- One of four uprights between a drone's hub plate and the equipment deck that hangs below it.
- Hub plate's underside to deck's top: 338 mm.
- Both sheets have a 4.5 mm hole on the stay's axis, for a screw from the far side.
- Just under the hub plate the stay passes an 8.5 mm hole in a plastic shell, which it must not load.
- Deck, packs, fuel and cargo weigh about 40 kg. Allow for 2 g in flight.
- Leads and a hose are tied to it.
- 400 a year.

If the four stays take all the weight, each pulls with 40 × 9.81 × 2 / 4 = 196 N. That is only 22 MPa in an M4 screw, so the simplest piece will do: 8 mm 6061-T6 rod, sawn to 338 mm and tapped M4 at both ends.

The diameter comes from the shell's hole, which it clears by 0.25 mm all round. The stay therefore bears on the hub plate and not on the plastic. It leaves 2 mm of metal round the thread.

As a strut with hinged ends the rod buckles at about 1.2 kN, so a push from below does not fold it at once. The threads are 12 mm deep, three times their diameter. The rod is anodised and stays smooth, so that cable ties and leads do not chafe.

The part in CadQuery (millimetres):

```python
"""Deck stay."""

import cadquery as cq

ARM_Z = 695
PITCH = {3: 0.5, 4: 0.7, 5: 0.8, 6: 1}
PLATE_Z = 25
LOWER_T = 3.04
HUB_FLOOR = -PLATE_Z - LOWER_T
STAY_D = 8
STAY_THREAD = 12
LEG_D = 20
BRACE_Z = 342
SADDLE_T = 3
DECK_TOP = BRACE_Z - LEG_D / 2 - SADDLE_T


def tapped(body, face, size, depth):
    """A blind thread, with its core hole two pitches deeper."""
    body = body.faces(face).workplane().hole(size, depth)
    return body.faces(face).workplane().hole(size - PITCH[size], depth + 2 * PITCH[size])


STAY_L = ARM_Z + HUB_FLOOR - DECK_TOP

stay = cq.Workplane("XY").circle(STAY_D / 2).extrude(STAY_L)
for end in (">Z", "<Z"):
    stay = tapped(stay, end, 4, STAY_THREAD)

result = stay
```
